This shaft turns a robot's camera head and lets three leads of 3 to 4 mm pass up its middle, guarded by rubber bushes made for an 18 mm hole. Taking the top of the upper bearing as datum, two 25 × 37 × 7 mm bearings have their tops at 0 and −50 mm, with a 43 mm spacer between their inner rings; below them a stop collar reaches to −82, a belt pulley to −106, and an M25 × 1.5 nut 9 mm thick clamps the stack, while the collar's M5 and the pulley's M4 set screws press from one side at −69.5 and −99. The head's yoke sits at +74 on a 24 mm pilot with 4.5 mm holes at ±11 and ±14 mm, someone may push the head with 60 N at +209 mm, and 120 shafts are needed a year.

The worst moment is at the upper bearing: 60 N × 0.212 m = 12.7 N m. A 25 mm tube with an 18 mm bore has a section modulus of 1,120 mm³, so the stress is 11 MPa. Aluminium 6061-T6 is ample. Everything is round about one axis, so I turn it and anodise it.

A 28.5 mm shoulder stops the upper bearing and touches its inner ring only. The 25 mm seat runs from there to the M25 × 1.5 thread, so bearings, spacer, collar and pulley all slide on from below and one nut clamps them. A 3 mm groove ends the thread, and leaves the thinnest wall at 2.4 mm.

One milled flat, 1 mm deep and 36 mm long, lies under both set screws, so their marks don't jam the parts when they are drawn off.

The top flange is 48 × 8 mm with four M4 threads, and a 3 mm high pilot centres the yoke.

CAD program (build123d, mm):

```python
"""Pan shaft. Hollow for the head's cables; M25 x 1.5 at its foot. z counts from the floor; the top of the upper bearing lies at z = 926."""

from build123d import *

LOW = (Align.CENTER, Align.CENTER, Align.MIN)
SIDES = (-1, 1)
LEAD_IN = 0.5
DECK_T = 5
TOP_DECK_Z = 864
TOP_DECK_TOP = TOP_DECK_Z + DECK_T
PAN_BEARING, PAN_SPAN, PAN_BORE, PAN_RING = (25, 37, 7), 50, 18, (28.5, 33.5)  # 6805; the diameters that touch one ring only
HOUSING_H = PAN_SPAN + PAN_BEARING[2]
SHAFT_Z, SHAFT_FLANGE, SHAFT_PILOT, SHAFT_RELIEF, SHAFT_FLAT = (810, 1000), (48, 8), (24, 3), (22.8, 3), (824, 860, 11.5)
PULLEY_Z = (820, 825)
YOKE_SCREWS = (11, 14)


def turned(profile, blends=None):
    """A solid of revolution about z, from a closed profile (radius, height); blends: {corner's index: radius}."""
    with BuildPart() as solid:
        with BuildSketch(Plane.XZ) as section:
            with BuildLine():
                Polyline(*profile, close=True)
            make_face()
            for index, radius in (blends or {}).items():
                fillet(section.vertices().sort_by_distance(profile[index])[0], radius)
        revolve(axis=Axis.Z)
    return solid.part


def grid(x, y, at=(0, 0)):
    """Four points, x and y to each side of at."""
    return [(at[0] + s * x, at[1] + t * y) for s in SIDES for t in SIDES]


def drill(holes, z, depth):
    """Takes {diameter: places} out of the part that is being built, from z upward."""
    for d, places in holes.items():
        with Locations(*[(x, y, z) for x, y in places]):
            Cylinder(d / 2, depth, align=LOW, mode=Mode.SUBTRACT)


(foot, top), seat, shoulder, bore = SHAFT_Z, PAN_BEARING[0] / 2, TOP_DECK_TOP + HOUSING_H, PAN_BORE / 2
under, relief, pilot = top - SHAFT_FLANGE[1], PULLEY_Z[0], SHAFT_PILOT[0] / 2 - 0.02
with BuildPart() as shaft:
    add(turned([(bore, foot), (seat - 1, foot), (seat, foot + 1), (seat, relief), (SHAFT_RELIEF[0] / 2, relief), (SHAFT_RELIEF[0] / 2, relief + SHAFT_RELIEF[1]),
                (seat, relief + SHAFT_RELIEF[1]), (seat, shoulder), (PAN_RING[0] / 2, shoulder), (PAN_RING[0] / 2, under), (SHAFT_FLANGE[0] / 2, under),
                (SHAFT_FLANGE[0] / 2, top), (pilot, top), (pilot, top + SHAFT_PILOT[1] - LEAD_IN), (pilot - LEAD_IN, top + SHAFT_PILOT[1]), (bore, top + SHAFT_PILOT[1])]))
    with Locations((-SHAFT_FLAT[2], 0, SHAFT_FLAT[0])):  # for the set screws of pulley and collar
        Box(5, 20, SHAFT_FLAT[1] - SHAFT_FLAT[0], align=(Align.MAX, Align.CENTER, Align.MIN), mode=Mode.SUBTRACT)
    drill({4: grid(*YOKE_SCREWS)}, under, SHAFT_FLANGE[1])

result = shaft.part
```
